- Bladed half of a closed centrifugal fan wheel that holds a robot on glass; 50,000 needed yearly.
- Duty: at least 2.5 kPa at about 3 l/s of damp air, 19,000 rpm, clockwise seen from above.
- Datum: shaft axis; Z = 0 at the shaft's lower end, motor above.
- Brass hub: 8 mm outside, knurled, Z 0 to 7, with a groove 2 mm wide and 7 mm across at mid-length. The wheel must lock to it.
- Front disc, a separate PBT-GF30 piece: inner face at Z -0.5, inlet 23.6 mm across. It is to be joined to the blades' edges, in grooves 0.4 mm deep.
- Housing: bore 76 mm; fixed vanes begin at Z 7.8.
- Must stay in balance when damp.

Pressure sets the diameter. At 70 mm the rim runs at 70 m/s, and 2.5 kPa is 43% of ρu² = 1.2 x 70² = 5.9 kPa. That leaves 3 mm to the housing's bore.

Nine backward-curved blades, 1.1 mm thick at their edges, stand under a back disc of 1.3 mm. They start just outside the inlet and sweep 45° to the rim. With the front disc separate, blades and boss draw straight out of the mould, and their edges reach Z -0.9 to seat in the grooves for ultrasonic welding.

PBT-GF30 takes up little water, so damp air hardly shifts the balance, and it matches the front disc for the weld. Spin stress is of the order of 1,530 x 70² = 7.5 MPa, which is low for it.

The boss, 11 mm across at its tip, is moulded round the brass hub and fills its groove, so it cannot creep along it; the hub's knurl keeps it from turning.

CAD program (build123d, mm):

```python
"""Impeller. Heights here count from the glass: the brief's Z = 0, the shaft's lower end, is at HUB_Z = 48.8.
Once it is on its motor, it is balanced to G 6.3 by nicks in the front disc's rim; they are left out"""

import math
from build123d import *

WALL = 1.8
DRAFT = 0.6
EYE_D = 26
IMPELLER_D = 70
BLADES = 9
BLADE_T = 1.1
BLADE_SWEEP = 45
BLADE_Z = 47.9
BACK_Z = 54.5
BACK_T = 1.3
IMPELLER_BOSS_D = 11
DECK_Z = 61
FAN_MOTOR_Z = DECK_Z + WALL
FAN_SHAFT_LENGTH = 14
HUB_D, HUB_BORE, HUB_Z, HUB_LENGTH, HUB_GROOVE = 8, 5.02, FAN_MOTOR_Z - FAN_SHAFT_LENGTH, 7, (7, 2)
UP = (Align.CENTER, Align.CENTER, Align.MIN)


def lean(height, angle=DRAFT):
    return abs(height) * math.tan(math.radians(angle))


def rod(at, z0, z1, d):
    return Solid.make_cylinder(d / 2, abs(z1 - z0), Plane((*at, min(z0, z1))))


def post(at, root, tip, d):
    """A drafted boss or core pin, d across at its tip."""
    return Solid.make_cone(d / 2 + lean(tip - root), d / 2, abs(tip - root), Plane((*at, root), z_dir=(0, 0, tip - root)))


def drafted(outline, root, tip, angle=DRAFT):
    """The outline, standing at root and narrowing toward tip."""
    face = outline.faces()[0].moved(Pos(0, 0, root))
    return Solid.extrude_taper(face if face.normal_at().Z * (tip - root) > 0 else -face, (0, 0, tip - root), angle)


def flat_ring(radii, thickness):
    with BuildPart() as ring:
        with BuildSketch():
            Circle(radii[1])
            Circle(radii[0], mode=Mode.SUBTRACT)
        extrude(amount=thickness)
    return ring.part


def blade(grow):
    """One backward-curved blade, seen from above; the fan turns clockwise."""
    inner, outer = EYE_D / 2 + 0.8, IMPELLER_D / 2 - 0.9
    with BuildSketch() as outline:
        SlotArc(Edge.make_three_point_arc(*[Vector(inner + f * (outer - inner), 0).rotate(Axis.Z, BLADE_SWEEP * g) for f, g in ((0, 0), (0.5, 0.58), (1, 1))]), BLADE_T + 2 * grow)
    return outline.sketch


def make_impeller_hub():
    """Knurled outside; its reamed bore centres it, and is bonded on flush with the shaft's end. The impeller is moulded round it and into its groove."""
    with BuildPart() as hub:
        Cylinder(HUB_D / 2, HUB_LENGTH, align=UP)
        Cylinder(HUB_BORE / 2, HUB_LENGTH, align=UP, mode=Mode.SUBTRACT)
        chamfer(hub.faces().sort_by(Axis.Z)[-1].inner_wires()[0].edges(), 0.3)
        add(Pos(0, 0, (HUB_LENGTH - HUB_GROOVE[1]) / 2) * flat_ring((HUB_GROOVE[0] / 2, HUB_D), HUB_GROOVE[1]), mode=Mode.SUBTRACT)
    return hub.part


def solid_impeller():
    with BuildPart() as impeller:
        add([rod((0, 0), BACK_Z, BACK_Z + BACK_T, IMPELLER_D), post((0, 0), BACK_Z, HUB_Z, IMPELLER_BOSS_D)])
        with PolarLocations(0, BLADES):
            add(drafted(blade(lean(BACK_Z - BLADE_Z)), BACK_Z, BLADE_Z))
    return impeller.part


with BuildPart() as impeller:
    add(solid_impeller())
    add([Pos(0, 0, HUB_Z) * make_impeller_hub(), rod((0, 0), HUB_Z, HUB_Z + HUB_LENGTH, HUB_GROOVE[0] - 0.5)], mode=Mode.SUBTRACT)

result = impeller.part
```
